Some labs add a second camera to the sensor tower of their research vehicle. Give it a level place to stand, facing forward.

The tower's front is upright sheet with four M3 threads, 102 mm apart across and 54 apart in height. Between them the front is open over a width of 88 mm, and the new camera's lead should go in there. Another camera's underside is 118 mm above the lower pair of threads, and the new one may be up to 95 mm tall.

The camera has a 1/4-20 tripod thread, 18 mm ahead of the tower's face, and weighs up to 0.5 kg. Count on five times its weight on rough ground. It stands in the open. We fit one to every vehicle, 100 a year.

A shelf with two ears can be one folded sheet. I use 2 mm 5052-H32, laser cut, with a single bend.

The ears are 15 mm wide and 72 high and take the four M3 screws. A web 20 mm high joins them near the bottom. Above it the space between the ears stays open, 86 mm wide, so the lead goes straight back into the tower.

The shelf folds forward from the web's upper edge, 18 mm above the lower screws. That leaves 100 mm under the other camera. It is 80 mm wide and reaches 30 mm out, with a 6.6 mm hole for the tripod screw.

Five times 0.5 kg is 25 N. At 18 mm that makes 0.45 N m, and the 80 mm fold sees under 10 MPa. The thickness is there for stiffness, not strength.

The model, in build123d:

```python
"""Camera bracket, drawn in its place on the vehicle: X is forward from midway between the axles, Y left, Z up from the ground.
The tower's face lies at x = 213 and the lower pair of threads at z = 632."""

import math
from build123d import *

SIDES = {1: "left", -1: "right"}
X = Vector(1, 0, 0)
Z = Vector(0, 0, 1)
UP = (Align.CENTER, Align.CENTER, Align.MIN)
CUT = Mode.SUBTRACT
CLEAR = {3: 3.4, 4: 4.5, 5: 5.5, 6: 6.6, 8: 8.4}
KIT_T = 2
TOWER_FRONT = 213
BRACKET_SCREWS = [(s * 51, z) for s in SIDES for z in (632, 686)]


def outline(corners):
    """A flat face through corners (x, y, z); a fourth number rounds that corner."""
    face = Face(Wire.make_polygon([c[:3] for c in corners]))
    for radius in {c[3] for c in corners if len(c) > 3}:
        spots = [Vector(c[:3]) for c in corners if c[3:] == (radius,)]
        face = face.fillet_2d(radius, [v for v in face.vertices() if any((Vector(v) - p).length < 1e-4 for p in spots)])
    return face


def drawn(plane, corners):
    """Corners (u, v) or (u, v, radius) of a sketch on a plane, in space."""
    return [(*plane.from_local_coords(c[:2]), *c[2:]) for c in corners]


def both(half, axis=1):
    """A symmetric outline from its one half."""
    return [*half, *[tuple(-v if i == axis else v for i, v in enumerate(c)) for c in reversed(half)]]


def holes(d, points, way, depth):
    with Locations(*[Plane(p, z_dir=way) for p in points]):
        Cylinder(d / 2, depth, align=UP, mode=CUT)


def pierce(d, points, way):
    """Holes through the sheet at these points."""
    holes(d, [Vector(p) - Vector(way).normalized() * 4.5 for p in points], way, 9)


def folded(t, radius, inward, base, *flanges):
    """Sheet metal. base is a panel's outline on one skin, and the metal lies toward inward of it.
    Each flange is (number of the panel that it hangs on, its outline on the same skin); its first two corners lie on the bend line.
    A third item (from, to, depth) is a slot that interrupts the bend."""
    skins, normals, cuts, bends = [outline(base)], [Vector(inward).normalized()], [[]], []
    for parent, corners, *slot in flanges:
        a, b = Vector(corners[0][:3]), Vector(corners[1][:3])
        along, middle, skin = (b - a).normalized(), (a + b) / 2, outline(corners)
        back, out = (next(u for s in (1, -1) if face.is_inside(middle + (u := face.normal_at().cross(along) * s) * 2)) for face in (skins[parent], skin))
        angle, axis, closing = (-back).get_angle(out), (-back).cross(out).normalized(), out.dot(normals[parent]) > 0
        skin_r = radius + t if closing else radius
        setback = skin_r * math.tan(math.radians(angle / 2))
        skins.append(skin)
        normals.append(normals[parent].rotate(Axis((0, 0, 0), axis), angle))
        cuts.append([])
        marks = [a, *[a + along * s for each in slot for s in each[:2]], b]
        for run in zip(marks[::2], marks[1::2]):
            edge = [p + back * setback for p in run]
            section = Face(Wire.make_polygon([*edge, *[p + normals[parent] * t for p in reversed(edge)]]))
            bends.append(Solid.revolve(section, angle, Axis(edge[0] + normals[parent] * (skin_r if closing else -skin_r), axis)))
        for panel, into in ((parent, back), (len(skins) - 1, out)):
            strips = [(a, b, setback), *[(marks[1], marks[2], each[2]) for each in slot]]
            for end, way in ((a, -along), (b, along)):
                goes_on = skins[panel].is_inside(end + way * (t + 8) + into * (setback / 2 + 0.3), 1e-3)
                strips += [(end, end + way * t, setback + t)] * (goes_on or bool(slot)) + [(end, end + way * (t + 16), setback)] * (not goes_on)  # a relief, or the corner trimmed
            cuts[panel] += [Face(Wire.make_polygon([p - into * 0.5, q - into * 0.5, q + into * deep, p + into * deep])) for p, q, deep in strips]
    panels = []
    for skin, normal, strips in zip(skins, normals, cuts):
        for strip in strips:
            skin = skin.cut(strip).faces().sort_by(SortBy.AREA)[-1]
        panels.append(Solid.extrude(skin, normal * t))
    return panels[0].fuse(*panels[1:], *bends, tol=1e-4).clean()


def along_x(x):
    """A sketch plane across the vehicle: u is y, v is z."""
    return Plane.YZ.offset(x)


with BuildPart() as bracket:
    half = [(43, 650), (43, 694, 3), (58, 694, 3), (58, 622, 3), (43, 622, 3), (43, 630, 3)]
    add(folded(KIT_T, KIT_T, X, drawn(along_x(TOWER_FRONT), both(half, 0)), (0, [(TOWER_FRONT, -40, 650), (TOWER_FRONT, 40, 650), (243, 40, 650, 3), (243, -40, 650, 3)])))
    pierce(CLEAR[3], [(TOWER_FRONT, y, z) for y, z in BRACKET_SCREWS], X)
    pierce(CLEAR[6], [(231, 0, 650)], Z)  # 1/4-20 for a second camera

result = bracket.part
```
